This is the lower half of a two-part carpet knife handle, and the frame for everything else. Datum: screw axis at the joint face. The nose line is turned 36 degrees down from the grip.

- Outline shared with the cover: 66 mm ahead of the screw, 126 mm behind. Side 11.5 mm from the joint at the grip, 9.3 mm at the screw.
- Blade 57 x 19 x 0.4 mm, slot 30 x 6 mm, flush with the joint. Its middle is 54.7 mm ahead, 2.4 mm above the nose line, or 8 mm further in.
- Depth crank on a face 3.6 mm below the joint, pivot 28.95 mm ahead on the blade's centreline. Arm 5.4 mm wide, peg 5.1 mm from pivot; stop it at both ends of a half turn.
- Crank's pin: knurled shank, 2.2 mm over crests, 2.3 mm long.
- M6 stud, 9 mm deep, 800 N.
- Up to five spares, centred 66 mm behind.
- Cover swivels about the screw; stop it when shut. Its two tongues, 43 and 89 mm behind, dip 1.6 mm into the grip's hollow with 0.15 mm play. Its recess for a rib through the blade's slot is 22.6 x 6.5 mm and 1.7 mm deep, centred 50.7 mm ahead on the blade's centreline.
- 100 N at the blade's corner, and 100 N along the blade, pushing it in.
- 50,000 a year.

The base has to be stiff, light and full of small locating features, so I die cast it in aluminium A380, with walls of about 2.2 mm, thicker at the neck's sides, round a cored grip and neck. Only the M6 thread and the pin's hole are cut afterwards.

A rib through the blade's slot takes the cutting moment. It is 5.92 mm wide for an easy fit, and 22 mm long, 8 mm less than the slot, which gives the two blade positions. Its thick rear end is cored out.

The crank gets a raised pad with two 2.4 mm posts, each touching the arm's side at one end of the half turn. The pin's hole is 2 mm wide and 2.7 mm deep, so the shank stops short of its floor.

A 12 mm boss surrounds the thread. In the grip, a rib with cross tabs fits the slots of the spares, on rests 4.2 mm below the joint. A lug in the thumb hump stands across the joint and stops the cover.

The part in build123d (millimetres):

```python
"""Base."""

from functools import cache
from math import radians, tan
from build123d import *

NOSE_ANGLE = 36
NOSE = Rot(0, 0, NOSE_ANGLE)  # the nose's own frame: x along the blade
BLADE_L, BLADE_W, BLADE_T = 57, 19, 0.4
SLOT_L, SLOT_W = 30, 6  # centred in the blade
BLADE_X, BLADE_Y = -54.7, 2.4  # its middle in the nose, at the deep setting
DEPTH_TRAVEL = 8  # from the deep to the shallow setting
HALF = 11.5  # half the grip's thickness
LEVELS = (0, 3.5, 7, 9, 10.3, 11.1, HALF)
SPINE = (0, 0.2, 0.9, 1.7, 2.6, 4.4, 5.5)  # crowned, then bevelled
BELLY = (0, 0.4, 1.5, 2.9, 4.3, 6, 8)  # round
KNEE = 4  # the level at which the bevel starts
THROAT = [(-11, -14.5, 3.5, SPINE), (-16, -17, 5, SPINE)]
TIP = [(-58.5, -12.5, 2, SPINE), (-67.3, 0.5, 9, SPINE), (-55, 20, 2, SPINE)]
THUMB_STOP = [(-31, 25.3, 5.5, SPINE), (-25.3, 15.5, 3, SPINE)]
BACK = [(0, 20, 28, SPINE), (62, 20.2, 800, SPINE), (107, 18, 25, SPINE)]
BUTT = [(118.5, 13, 7.5, SPINE), (126, -13.5, 3, SPINE)]
UNDERSIDE = [(114.5, -20.5, 5, BELLY), (107.5, -17.5, 8, BELLY), (79, -16.5, 120, BELLY), (49, -22, 120, BELLY),
             (28.5, -21, 8, BELLY), (21.5, -16.5, 5, BELLY), (3, -16.5, 7, SPINE)]
GRIP = BACK + BUTT + UNDERSIDE
FLANK, FLANK_X, FLANK_R = 9.3, 5, 380  # the nose's side is an arc, thickest at FLANK_X
RAMP = [(-4, 28), (-90, 10), (-70, -75), (13, -28), (16.5, 5.5)]  # steps down from the grip to the nose
RAMP_DRAFT, RAMP_R = 30, 7
CHEEK_Y, CHEEK_SLOPE, CHEEK_ARC = 11.5, 20, [(-72, 2.4), (-25, 7.7), (25, 11.6)]  # the facet that runs up the thumb stop
CREASE_R, EDGE_R, SHARP = 6, 1, 38  # edges that turn by more than SHARP degrees are rounded
GROOVE_W, GROOVE_DEPTH = 1.1, 0.35
UPPER_GROOVE = [(18, 25), (18, 10.5), (25.5, 3), (39.5, 3), (44, 7.5), (103, 7.5), (107.5, 3), (130, 3)]
LOWER_GROOVE = [(42, -25), (42, -11), (46.5, -6.5), (97.5, -6.5), (102, -11), (102, -25)]
LUG = [(-65, 16.5), (-42, 16.5), (-33.5, 30), (-65, 30)]  # this part of the thumb stop belongs to the base, and stops the cover's swivel
LUG_R = 1.2
WALL, ROOT_R, FOOT_R, DRAFT, CORE_DRAFT = 2.2, 0.8, 0.6, 2, 3
ROOM_NOSE = [(-54, -13.2, 5, SPINE), (-54, 13.4, 5, SPINE)]
ROOM_GRIP = [(0.5, 16, 20, SPINE), (16, 16.5, 15, SPINE), (30, 20, 15, SPINE), *GRIP[1:-2], (19, -13, 5, SPINE), (3, -11.5, 12, SPINE)]
SEAT_DEPTH, SEAT_PLAY = BLADE_T, 0.3
RIB_W = SLOT_W - 0.08
RIB_H = 1.4
RIB_L, RIB_X = SLOT_L - DEPTH_TRAVEL, BLADE_X + DEPTH_TRAVEL / 2
RIB_CORE_L, RIB_CORE_W, RIB_CORE_DEPTH = 10, 2.8, 4.4  # hollows the rib's thick rear end
BOSS_D, LEAD_IN_D = 12, 6.6
STORE_X = 66
STORE_DEPTH = 4.2
STORE_RIB_W, STORE_RIB_T, STORE_RIB_SUNK = 4.6, 1.6, 0.25
RESTS_X = [STORE_X + side * (SLOT_L - SLOT_W) / 2 for side in (-1, 1)]
TONGUES_X = (STORE_X - 23, STORE_X + 23)
HEEL_X = 112  # a cross wall
STOP_X = RIB_X + (BLADE_L + SLOT_L) / 4
PEG_D = 4
PEG_PLAY = 0.35
THROW = BLADE_X + BLADE_L / 2 + PEG_PLAY + PEG_D / 2 - STOP_X
ARM_W = 5.4
STOP_SEAT = 3.6
POST_D, POST_H = 2.4, 1.5  # the arm meets a post at either end of its half turn
PAD_LEDGE, PAD_R = POST_D + 0.8, 0.5  # the pad reaches so far past the arm's side, to carry the posts
STOP_PIN_D = 2
STOP_HOLE_DEPTH = 2.7
RAILS_X = (-43, STOP_X)  # cross walls that keep the blade's tail in its plane: the first in both halves, the second in the cover only
THREAD_D = 6


def contour(corners, level, wall):
    """The outline at one level, a wall further in."""
    points, radii = [], []
    for k, (point, radius, roll) in enumerate(corners):
        a, b = (point - corners[k - 1][0]).normalized(), (corners[(k + 1) % len(corners)][0] - point).normalized()
        points.append(point + (a + b).cross(Vector(0, 0, 1)) * (roll[level] + wall) / (1 + a.dot(b)))
        radii.append(radius - wall if a.cross(b).Z < 0 else radius)
    with BuildSketch(Plane.XY.offset(LEVELS[level] * (HALF - wall) / HALF)) as section:
        with BuildLine():
            FilletPolyline(points, radius=radii, close=True)
        make_face()
    return section.sketch.face()


def outline(nose, grip):
    return [(Vector(x, y).rotate(Axis.Z, NOSE_ANGLE), *rest) for x, y, *rest in nose] + [(Vector(x, y), *rest) for x, y, *rest in grip]


def crowned(corners, wall=0):
    """The outline lofted up to the grip's flat side, with the nose thinned toward its tip."""
    sections = [contour(corners, level, wall) for level in range(len(LEVELS))]
    with BuildPart() as scoop:
        with BuildSketch(Plane.XY.offset(HALF + 1)) as step:
            Polygon(*RAMP, align=None)
            fillet(step.vertices().sort_by(Axis.X)[-1], RAMP_R)
        extrude(amount=-HALF, taper=RAMP_DRAFT)
        with BuildSketch(Plane.XZ.rotated((0, 0, NOSE_ANGLE))):
            with Locations((FLANK_X, FLANK - FLANK_R)):
                Circle(FLANK_R)
        extrude(amount=60, both=True, mode=Mode.SUBTRACT)
    with BuildPart() as body:
        loft(sections[:KNEE + 1])
        loft(sections[KNEE:])
        add(Pos(wall * tan(radians(RAMP_DRAFT)), 0, -wall) * scoop.part, mode=Mode.SUBTRACT)
    return body.part


def creases(part, least, most=180):
    """Edges off the joint face at which two faces meet at an angle between least and most."""
    faces = {}
    for face in part.faces():
        for edge in face.edges():
            faces.setdefault(edge, []).append(face)
    return ShapeList(e for e, f in faces.items() if (e @ 0.5).Z > 0.25 and least < f[0].normal_at(e @ 0.5).get_angle(f[-1].normal_at(e @ 0.5)) < most)


@cache
def shell():
    """The outer form of one half, with its styling grooves."""
    with BuildPart() as cheek:
        with BuildSketch(Plane.XZ.offset(-CHEEK_Y)):
            with BuildLine():
                ThreePointArc(*CHEEK_ARC)
                Polyline(CHEEK_ARC[2], (CHEEK_ARC[2][0], 2 * HALF), (CHEEK_ARC[0][0], 2 * HALF), CHEEK_ARC[0])
            make_face()
        extrude(amount=18, dir=(0, 1, -tan(radians(CHEEK_SLOPE))), both=True)
    plain = crowned(outline(THROAT + TIP + THUMB_STOP, GRIP))
    with BuildPart() as body:
        add(plain)
        add(NOSE * cheek.part, mode=Mode.SUBTRACT)
        fillet(creases(body.part, CHEEK_SLOPE - 3, CHEEK_SLOPE + 3).filter_by(lambda e: (e @ 0.5).X < 0), CREASE_R)
        fillet(creases(body.part, SHARP), EDGE_R)
        for path, inward in ((UPPER_GROOVE, (-1, -1, -1)), (LOWER_GROOVE, (0, 1, -1))):
            with BuildPart(mode=Mode.SUBTRACT):
                with BuildSketch(Plane.XY.offset(HALF + 1)):
                    with BuildLine():
                        Polyline(*path)
                        offset(amount=GROOVE_W / 2)
                    make_face()
                extrude(amount=-HALF - 2, taper=1)
                add(Pos(Vector(inward) * GROOVE_DEPTH) * plain, mode=Mode.SUBTRACT)
    return body.part


def rib(place, top=0, thick=WALL, length=60):
    """A drafted wall across the hollow, from the level top to its floor."""
    with BuildPart() as wall:
        with BuildSketch(Plane.XY.offset(top)):
            with Locations(place):
                Rectangle(thick, length)
        extrude(amount=HALF, taper=-CORE_DRAFT)
    return wall.part


def room(*walls):
    """The hollow of one half between the front rail, the heel and its other cross walls, with round corners."""
    with BuildPart() as hollow:
        add(crowned(outline(ROOM_NOSE, ROOM_GRIP), WALL))
        add([rib(NOSE * Pos(RAILS_X[0], 0)), rib(Pos(HEEL_X, 0)), *walls], mode=Mode.SUBTRACT)
        fillet(creases(hollow.part, SHARP), ROOT_R)
    return hollow.part


def lug_prism(play, taper):
    with BuildPart() as prism:
        with BuildSketch(NOSE) as patch:
            Polygon(*LUG, align=None)
            fillet(patch.vertices(), LUG_R)
            if play:
                offset(amount=play)
        extrude(amount=FLANK, taper=taper)
    return prism.part


@cache
def base_outside():
    return mirror(shell(), Plane.XY)  # the far side is like the near one


@cache
def base_hollow():
    with BuildPart() as hollow:
        pad = NOSE * Pos(STOP_X, BLADE_Y)  # carries the depth stop
        add(room(rib(NOSE), rib(pad, STOP_SEAT), *(rib(Pos(x, 0), STORE_DEPTH) for x in RESTS_X)))
        add(rib(pad * Pos(0, PAD_LEDGE / 2), STOP_SEAT, 2 * THROW + ARM_W, ARM_W + PAD_LEDGE), mode=Mode.SUBTRACT)
        fillet(creases(hollow.part, SHARP), PAD_R)
        with BuildPart():  # blade seat
            with BuildSketch(NOSE):
                with Locations((RIB_X, BLADE_Y)):
                    Rectangle(BLADE_L + DEPTH_TRAVEL + 2 * SEAT_PLAY, BLADE_W + 2 * SEAT_PLAY)
            extrude(amount=SEAT_DEPTH)
            add(shell(), mode=Mode.INTERSECT)
        with BuildSketch(NOSE * Pos(0, 0, SEAT_DEPTH)):  # foot of the blade rib
            with Locations((RIB_X, BLADE_Y)):
                SlotOverall(RIB_L, RIB_W)
        extrude(amount=FLANK, taper=-CORE_DRAFT, mode=Mode.SUBTRACT)
        with BuildSketch():  # screw boss
            Circle(BOSS_D / 2)
        extrude(amount=HALF, taper=-CORE_DRAFT, mode=Mode.SUBTRACT)
        fillet(creases(hollow.part, SHARP).filter_by(lambda e: (e @ 0.5).X < BOSS_D / 2 and (e @ 0.5).Z > ROOT_R), FOOT_R)
        with BuildSketch(pad * Pos(0, 0, STOP_SEAT)):  # the depth stop's two posts
            with Locations([(side * THROW, (ARM_W + POST_D) / 2) for side in (-1, 1)]):
                Circle(POST_D / 2)
        extrude(amount=-POST_H, taper=CORE_DRAFT, mode=Mode.SUBTRACT)
        add(rib(Pos(STORE_X, 0), STORE_RIB_SUNK, SLOT_L - SLOT_W, STORE_RIB_T), mode=Mode.SUBTRACT)  # storage rib, with a cross tab at each end
        add([rib(Pos(x, 0), STORE_RIB_SUNK, STORE_RIB_T, STORE_RIB_W) for x in RESTS_X], mode=Mode.SUBTRACT)
        fillet(creases(hollow.part, SHARP).filter_by(lambda e: (e @ 0.5).X > TONGUES_X[0] and (e @ 0.5).Z > STORE_DEPTH + STORE_RIB_SUNK), FOOT_R)
    return mirror(hollow.part, Plane.XY)


@cache
def base_keys():
    """What stands across the joint: the blade rib, and the lug in the thumb stop."""
    with BuildPart() as keys:
        with BuildSketch(NOSE * Pos(0, 0, -SEAT_DEPTH)):
            with Locations((RIB_X, BLADE_Y)):
                SlotOverall(RIB_L, RIB_W)
        extrude(amount=SEAT_DEPTH + RIB_H, taper=DRAFT)
        chamfer(keys.edges().group_by(Axis.Z)[-1], 0.5)
        add(shell() & lug_prism(0, DRAFT))
    return keys.part


def rib_core():
    with BuildPart() as core:
        with BuildSketch(NOSE * Pos(RIB_X + (RIB_L - RIB_W + RIB_CORE_W - RIB_CORE_L) / 2, BLADE_Y, RIB_H)):
            SlotOverall(RIB_CORE_L, RIB_CORE_W)
        extrude(amount=-RIB_CORE_DEPTH, taper=CORE_DRAFT + 1)
        fillet(core.edges().group_by(Axis.Z)[0], FOOT_R)
    return core.part


with BuildPart() as base:
    add(base_outside())
    add(base_hollow(), mode=Mode.SUBTRACT)
    add(base_keys())
    add(rib_core(), mode=Mode.SUBTRACT)
    CounterSinkHole(THREAD_D / 2, LEAD_IN_D / 2, HALF, 90)  # tapped M6
    with Locations(NOSE * Pos(STOP_X, BLADE_Y, -STOP_SEAT)):
        Hole(STOP_PIN_D / 2, STOP_HOLE_DEPTH)

result = base.part
```
